Eleven lines enter the base of a palletizing robot through a cast tunnel 204 mm wide, 90 mm high and about 60 mm long, with 15 mm corner radii, and this part must close the tunnel against dust and grip each line so that a pull from outside doesn't reach the moving loom. The lines are three of 11 mm, two of 10 mm, one of 8 mm, four of 7 mm and one of 6 mm; they arrive with their plugs already on, so none can be threaded through a hole. The hall is dusty, with traces of grease, and 200 are needed a year.

The plugs decide the shape: the part has to open sideways. I put all eleven holes in one row at 17 mm pitch and join them with a single 1 mm slit that runs out at one end. The block opens like a book, the lines are laid in, and it closes again. Between the two largest neighbours 17 − 11 = 6 mm of rubber remains.

The outline is 207 × 93 mm, 3 mm over the tunnel each way, with the same 15 mm corners. Pushed in, it is squeezed, the slit shuts, and the holes, cut to the lines' own diameters, close on them. No screw or clamp is needed. A thickness of 20 mm gives each line some length of grip and fits well inside the tunnel.

NBR stands the grease. The outline, holes and slit are all flat cuts, so a water jet makes the part from 20 mm sheet without a mould, which 200 a year would hardly repay. A laser won't do: in NBR this thick it chars and tapers the holes that have to seal, and the fumes are poisonous.

The part in CadQuery (millimetres):

```python
"""Harness grommet. Opens along its slit to go round the finished loom; squeezed into the base's trunk, it closes and grips each lead."""

import cadquery as cq

TRUNK_MOUTH = (204, 90)
CONNECTORS = [(-82, 0), (-22, 0)]
UNIONS = [(26, 34), (26, 0)]
POWER_LEADS = [(CONNECTORS[0][0], y, d) for y, d in ((28, 11), (-8, 11), (10, 11), (-26, 8))]  # J1 to J4: place on the panel and diameter
SIGNAL_LEADS = [(CONNECTORS[1][0], y, d) for y, d in ((28, 7), (13, 7), (-2, 7), (-17, 6), (-31, 7))]  # four encoders and the gripper
AIR_LINES = [(*spot, 10) for spot in UNIONS]
GROMMET = 20
GROMMET_SQUEEZE = 3
GROMMET_SLIT = 1
GROMMET_PITCH = 17
NOTCHES = {lead: k * GROMMET_PITCH for k, lead in enumerate(POWER_LEADS + SIGNAL_LEADS + AIR_LINES, -5)}  # where each lead lies in the grommet's slit

part = (
    cq.Workplane("XY")
    .rect(*[size + GROMMET_SQUEEZE for size in TRUNK_MOUTH])
    .extrude(GROMMET)
    .edges("|Z")
    .fillet(15)
)
for (*_, d), x in NOTCHES.items():
    part = part.cut(cq.Workplane("XY").moveTo(x, 0).circle(d / 2).extrude(GROMMET))

slit = (
    cq.Workplane("XY")
    .box(TRUNK_MOUTH[0], GROMMET_SLIT, GROMMET, centered=(False, True, False))
    .translate((min(NOTCHES.values()), 0, 0))
)

result = part.cut(slit)
```
